- Running surface of a driven and steered wheel on an indoor mobile base; 1,600 a year.
- The axle lies 62.5 mm above the floor.
- Rim: aluminium, 103 outside diameter, 56 wide, centred on the wheel. A cover 3 thick and 102.6 in diameter closes each side of it.
- Above the wheel a bracket arm passes 129 mm over the floor. Its leg stands 42 mm inboard of the wheel's middle.
- Load: 331 N standing, 2,400 N as a shock off a 10 mm step.
- Drive torque up to 12 N m, speed up to 1.5 m/s. The wheel is also turned about its vertical axis while standing.
- Floors are hard and may be damp.

Axle height sets the outside at 125, which leaves 4 mm under the bracket arm and 11 mm of rubber on the rim. That depth cushions the step.

Natural rubber is vulcanised straight onto the rim. At 12 N m the bond carries 12 / 0.0515 = 233 N over some 18,000 mm², about 0.013 MPa, so no ribs or keys are needed. A loose tyre could creep when the wheel is turned on the spot.

The width of 62 takes in the rim and both covers, so the covers' edges sit inside the rubber. The shoulders are rounded by 2.

Slanted grooves, 2 deep, run in from both shoulders, twelve long and twelve short on each side. They widen toward the shoulder and toward the surface, which lets water out and helps the four tread segments of the mould draw off. The walls lean 22°, which frees the grooves within about 23° of a segment's middle. Toward its ends, 45° away, they are undercut by about 0.8 mm across the draw, and there the rubber has to give as the segment draws. At least 9 mm of solid rubber stays beneath them.

The part in CadQuery (millimetres):

```python
"""Tyre. Z runs along the axle, from the middle of the tyre."""

import math
import cadquery as cq

TYRE_D, TYRE_W, RIM_D = 125, 62, 103
TREAD_PAIRS, TREAD_DEPTH = 12, 2


def groove_outline(length, grow=0):
    """The corners of a groove 2.6 wide at one end and 1.4 at the other, with every side moved out by grow."""
    end = length / 2 + grow
    narrowing = 0.6 / length
    middle = 1 + grow * math.hypot(1, narrowing)
    wide, narrow = middle + narrowing * end, middle - narrowing * end
    return [(wide, -end), (narrow, end), (-narrow, end), (-wide, -end)]


def tread_grooves():
    """Pairs of slanted grooves that run in from each shoulder."""
    origin, x_axis, z_axis = (0, 0, 0), (1, 0, 0), (0, 0, 1)
    height = TREAD_DEPTH + 1
    flare = height * math.tan(math.radians(22))
    grooves = []
    for length, slant, start in ((38, 22, -5.5), (27, -16, 5.5)):
        groove = (
            cq.Workplane("YZ", origin=(TYRE_D / 2 - TREAD_DEPTH, 0, 0))
            .polyline(groove_outline(length)).close()
            .workplane(offset=height)
            .polyline(groove_outline(length, flare)).close()
            .loft()
        )
        reach = length / 2 * math.cos(math.radians(slant))
        swing = math.degrees((length / 2 - 1) * math.sin(math.radians(slant)) / (TYRE_D / 2))
        one = (
            groove.rotate(origin, x_axis, slant)
            .translate((0, 0, reach - TYRE_W / 2 - 1))
            .rotate(origin, z_axis, start - swing)
        )
        other = one.mirror("XY")
        for k in range(TREAD_PAIRS):
            grooves += [
                one.rotate(origin, z_axis, 360 * k / TREAD_PAIRS).val(),
                other.rotate(origin, z_axis, 360 * (k + 0.5) / TREAD_PAIRS).val(),
            ]
    return grooves


def make_tyre():
    tyre = (
        cq.Workplane("XZ")
        .polyline([
            (RIM_D / 2, -TYRE_W / 2),
            (TYRE_D / 2, -TYRE_W / 2),
            (TYRE_D / 2, TYRE_W / 2),
            (RIM_D / 2, TYRE_W / 2),
        ])
        .close()
        .revolve(360, (0, 0), (0, 1))
        .edges(cq.selectors.RadiusNthSelector(-1))
        .fillet(2)
    )
    return cq.Workplane(obj=tyre.val().cut(*tread_grooves())).clean()


result = make_tyre()
```
